Design the top skin of a detachable, tapered port wing panel for an unmanned aircraft. 60 are needed each year.

Measure x outward from the panel's root, y aft from the root leading edge, heights from the underside.

- Length 1,100. Chord 330 at the root and 270 at the tip, with a straight trailing edge at y 330.
- Root line by tangent corners (y, height): (0, 27), (0, 34.5), (15, 45), (52, 52.5), (122, 54.5), (196, 40.5), (330, 1). Toward the tip it shrinks to the trailing edge in proportion to the chord.
- Ribs at x 2, 240, 520, 800 and 1,076; three stringers as far as x 796.
- Aileron from x 267 to 1,053, hinge at y 261.5. Its linkage, 12 wide at x 663, moves from y 226 to the hinge.
- Two 2.9 mm screws hold the wing tip at x 1,092, y 128 and 140.
- The panel lifts 500 N at most. Outdoor use.

The panel's 500 N over 0.33 m² is 1.5 kPa, which a thin supported sheet carries easily. I choose 0.46 mm 6061-T6, laser-cut and rolled, then bonded to the ribs and stringers.

The taper could make rolling awkward. I let the section shrink but keep the bend radii constant along the span: 10.5 mm at the nose, then 42, 240, 320 and 300 mm. The rolls then need one setting per bend, and only the bend lines converge.

The aileron notch has 1 mm of play at each end and its front edge lies 6 mm ahead of the hinge. A 13 mm slot from y 226 opens into it for the linkage. The tip's screws pass 3.4 mm holes, 8 mm from the end.

The edges of the rim, the notch and the slot are broken by 0.15 mm on both faces. That makes the panel safe to carry by hand and gives paint something to hold.

The model, in CadQuery:

```python
"""Port upper skin."""

import math
import cadquery as cq

EDGE_BREAK = 1 / 3  # share of its thickness by which a skin's cut edges are broken, on both sides
CLEAR = {2: 2.4, 2.2: 2.6, 2.9: 3.4, 3: 3.4, 4: 4.5, 6: 6.6}  # clearance holes by screw
ROOT_CHORD, TIP_CHORD = 330, 270  # the trailing edge is straight
PANEL_SPAN = 1100
UPPER = [(0, 27), (0, 34.5, 10.5), (15, 45, 42), (52, 52.5, 240), (122, 54.5, 320), (196, 40.5, 300), (330, 1)]  # aerofoil: y, height, radius
WEDGE = math.atan2(UPPER[-2][1] - UPPER[-1][1], UPPER[-1][0] - UPPER[-2][0])  # trailing edge angle
SKIN = 0.46
SKIN_BREAK = round(EDGE_BREAK * SKIN, 2)
TONGUE = 16
CREST_YS = (128, 140)
HINGE_Y, COVE = 261.5, 6
AILERON = (267, 1053)  # ends along the outer panel
END_GAP = 1
ARM_T = 3
BALL_W = 5
EXIT_X = 3.5
EXIT_W = 13
EXIT_Y = 226
HORN_X = ARM_T - BALL_W / 2
AILERON_LINK = sum(AILERON) / 2 - HORN_X  # the horn stands in the middle of its surface
Z = cq.Vector(0, 0, 1)


def about(middle, size):
    return middle - size / 2, middle + size / 2


def outline(corners, x):
    """A closed wire at x through corners (y, z) or (y, z, radius); the first corner is sharp."""
    points = [cq.Vector(c[0], c[1]) for c in corners]
    path = cq.Workplane("YZ", origin=(x, 0, 0)).moveTo(points[0].x, points[0].y)
    for k in range(1, len(corners)):
        corner, p = corners[k], points[k]
        if len(corner) < 3:
            path = path.lineTo(p.x, p.y)
            continue
        a, b = (points[k - 1] - p).normalized(), (points[(k + 1) % len(points)] - p).normalized()
        half, r = a.getAngle(b) / 2, corner[2]
        start = p + a * (r / math.tan(half))
        middle = p + (a + b).normalized() * (r / math.sin(half) - r)
        end = p + b * (r / math.tan(half))
        path = path.lineTo(start.x, start.y).threePointArc((middle.x, middle.y), (end.x, end.y))
    return path.close().val()


def shifted(corners, by):
    """An open line of corners moved to its left; radii follow."""
    points, out = [cq.Vector(c[0], c[1]) for c in corners], []
    ways = [(b - a).normalized() for a, b in zip(points, points[1:])]
    for corner, p, a, b in zip(corners, points, ways[:1] + ways, ways + ways[-1:]):
        q = p + Z.cross(a + b) * (by / (1 + a.dot(b)))
        out.append((q.x, q.y, *[r - by * math.copysign(1, a.cross(b).z) for r in corner[2:]]))
    return out


def tapered(corners, share):
    """An aerofoil line shrunk toward the trailing edge; the rolled radii stay."""
    edge = corners[-1][1]
    nose = [(ROOT_CHORD * (1 - share), corners[0][1] * share)]
    return nose + [(ROOT_CHORD + (y - ROOT_CHORD) * share, edge + (h - edge) * share, *r) for y, h, *r in corners[1:]]


def skin_section(x, share, less):
    """A skin at x with its leading and trailing edges broken, and thinner by less on both sides."""
    line = tapered(UPPER, share)
    nose, tail = (
        cq.Vector(*end) + (cq.Vector(*near[:2]) - cq.Vector(*end)).normalized() * SKIN_BREAK
        for end, near in (line[:2], line[:-3:-1])
    )
    outside, inside = (shifted([(nose.x, nose.y), *line[1:-1], (tail.x, tail.y)], -depth) for depth in (less, SKIN - less))
    a, b = (shifted(line, -depth) for depth in (SKIN_BREAK, SKIN - SKIN_BREAK))
    return outline([a[0], *outside, a[-1], b[-1], *inside[::-1], b[0]], x)


def window_rim(x, y, depth, more):
    """A window in the flat part of a skin, at a depth under the outside and wider by more all round."""
    def height(v):
        return UPPER[-1][1] + (ROOT_CHORD - v) * math.tan(WEDGE) - depth / math.cos(WEDGE)

    (x0, x1), (y0, y1) = ((low - more, high + more) for low, high in (x, y))
    corners = [(x0, y0), (x1, y0), (x1, y1), (x0, y1)]
    return cq.Wire.makePolygon([cq.Vector(u, v, height(v)) for u, v in corners], close=True)


# Windows (x range, y range) and screw holes, seen from above
windows = [
    ((AILERON[0] - END_GAP, AILERON[1] + END_GAP), (HINGE_Y - COVE, ROOT_CHORD + 5)),
    (about(AILERON_LINK + EXIT_X, EXIT_W), (EXIT_Y, HINGE_Y)),
]
screws = [(PANEL_SPAN - TONGUE / 2, y) for y in CREST_YS]

# The rim and windows are broken on both sides
far = TIP_CHORD / ROOT_CHORD
stations = [(0, 1, SKIN_BREAK), (SKIN_BREAK, 1, 0), (PANEL_SPAN - SKIN_BREAK, far, 0), (PANEL_SPAN, far, SKIN_BREAK)]
levels = [(-SKIN_BREAK, 2 * SKIN_BREAK), (SKIN_BREAK, 0), (SKIN - SKIN_BREAK, 0), (SKIN + SKIN_BREAK, 2 * SKIN_BREAK)]

skin = cq.Workplane(obj=cq.Solid.makeLoft([skin_section(*row) for row in stations], True))
for x, y in windows:
    skin = skin.cut(cq.Workplane(obj=cq.Solid.makeLoft([window_rim(x, y, *level) for level in levels], True)))

bores = cq.Workplane("XY", origin=(0, 0, -1)).pushPoints(screws).circle(CLEAR[2.9] / 2).extrude(60)
result = skin.cut(bores)
```
